Between a pump's upper bearing and its aluminium rotor, a hub has to carry and centre the rotor at 27,000 rpm while the rotor warms to 100 °C. With the top of the bearing's inner ring (14.8 mm outside) as datum, the shaft has a 9.012 mm seat up to 20.5 mm. The rotor's seat is an internal cone at 30° to the axis, 22.8 mm across at its mouth 16 mm up, and narrowing upward to 16 mm at 21.9 mm. Grease is injected into a room 7.5 mm high above the bearing, closed by a fixed lid from 7.5 to 9.5 mm with a 15.4 mm bore; the grease should go to the balls and not upward. A nut clamps rotor, hub and inner ring together. The hub must come off for new bearings. Quantity: 1,000 a year.

A cone keeps the rotor centred as it grows, where a cylinder would come loose. The hub is turned from stainless 420 and hardened. The bore is ground first; then cone and foot, which face opposite ways, are ground on a mandrel in that bore, so that the rotor runs true to the shaft.

The 9 mm bore presses on with 12 µm. The foot is 14.8 mm across, so it clamps the inner ring alone. Grinding it shorter lowers the rotor to its right height.

Inside the grease room the hub has a waist, 12 mm at the top and widening downward to 14.8 mm. Grease on it is flung toward the larger diameter, which is toward the balls. At the lid the hub is 14.8 mm again, which leaves a 0.3 mm gap.

Above that stands a 24 mm rim, 2 mm thick. Its underside is 3.5 mm clear of the lid, and a puller grips there. The 30° cone rises 6 mm from the rim.

CAD program (FreeCAD, mm):

```python
"""Hub. Clamps the upper inner ring and carries the rotor; a puller grips under its rim.
Its waist widens downward, so that it spins the grease toward the balls."""

from math import radians, tan
import FreeCAD as App
import Part
from FreeCAD import Vector

EDGE = 0.5                                  # height of the straight land at the foot, below the waist
GREASE_ROOM_H = 7.5
INNER_RING_R = 7.4
CENTRING_ANGLE = 30
HUB_R = 12
HUB_BORE_R = 4.5
HUB_WAIST_R = 6
HUB_NECK = 13
HUB_RIM = 2
HUB_CONE = 6
CENTRING = tan(radians(CENTRING_ANGLE))
HUB_L = HUB_NECK + HUB_RIM + HUB_CONE
HUB_TAPER = [(HUB_R - HUB_CONE * CENTRING, HUB_L), (HUB_R, HUB_NECK + HUB_RIM)]
HUB_FOOT = [(INNER_RING_R, 0), (INNER_RING_R, HUB_NECK), (HUB_R, HUB_NECK)]
HUB_WAIST = [(INNER_RING_R, EDGE), (HUB_WAIST_R, GREASE_ROOM_H - 1), (INNER_RING_R, GREASE_ROOM_H)]
profile = [(HUB_BORE_R, 0), HUB_FOOT[0], *HUB_WAIST, *HUB_FOOT[1:], *HUB_TAPER[::-1], (HUB_BORE_R, HUB_L)]

wire = Part.makePolygon([Vector(r, 0, z) for r, z in profile + profile[:1]])
solid = Part.Face(wire).revolve(Vector(0, 0, 0), Vector(0, 0, 1), 360)

result = solid
Part.show(result)
```
